Dropped tools must not short the two screw posts of a 22,000 µF capacitor, which holds up to 28 V DC and is discharged only by its load, so each post gets an insulating cover that can be pulled off for service. The posts are 13 mm in diameter and 9 mm high, with their centres 22.2 mm apart; on top of each, an M5 screw with a 9.5 mm head holds the wires' ring terminals and reaches about 15 mm above the post's foot, and one or two 2.5 mm² wires leave sideways just above the post. The cover must stay on through 2 g jolts on a lorry and in cabinet air at 40 °C, and 6,000 are needed yearly.

Rubber lets the cover hold by its own stretch and come off by hand. The bore is 12.2 mm for a 13 mm post, so it is stretched by 0.8 / 12.2 = 6.6% and grips over the post's 9 mm of height. That it stays on at 2 g is to be tested.

The body is 17 mm in diameter, or about 17.6 mm when stretched, which leaves 22.2 - 17.6 = 4.6 mm between neighbours. It is 30 mm long with a closed, rounded end, so the screw head is covered with room to spare.

A side spout with an 8.6 mm bore leads the wires out. The bore spans 7.7 to 16.3 mm above the post's foot, so the ring terminals on top of the 9 mm post face into it. The boot is threaded on the wires before their rings are crimped.

EPDM stands up to warmth and ageing and insulates far beyond 28 V. The walls are 2.4 mm round the post, 2 mm at the end and 1.5 mm at the spout. The boot is moulded round two straight core pins, and stretches enough to come off them without draft.

The model, in CadQuery:

```python
"""Boot."""

import cadquery as cq

POST_D = 13
BOOT_D, BOOT_L, SPOUT_D, SPOUT_BORE, SPOUT_L, SPOUT_AT = 17, 30, 11.6, 8.6, 15, 12

CORE_R, CORE_TOP, CORE_FILLET = POST_D / 2 - 0.4, BOOT_L - 2, 5

post_core = (
    cq.Workplane("XZ")
    .moveTo(0, -15)
    .lineTo(CORE_R, -15)
    .lineTo(CORE_R, CORE_TOP - CORE_FILLET)
    .tangentArcPoint((CORE_R - CORE_FILLET, CORE_TOP), relative=False)
    .lineTo(0, CORE_TOP)
    .close()
    .revolve(360, (0, 0, 0), (0, 1, 0))
)

spout_core = (
    cq.Workplane("YZ")
    .workplane(offset=-4)
    .center(0, SPOUT_AT)
    .circle(SPOUT_BORE / 2)
    .extrude(-30)
)

spout = cq.Workplane("YZ").center(0, SPOUT_AT).circle(SPOUT_D / 2).extrude(-SPOUT_L)

result = (
    cq.Workplane("XY")
    .circle(BOOT_D / 2)
    .extrude(BOOT_L)
    .faces(">Z")
    .edges()
    .fillet(7)
    .union(spout)
    .cut(post_core)
    .cut(spout_core)
)
```
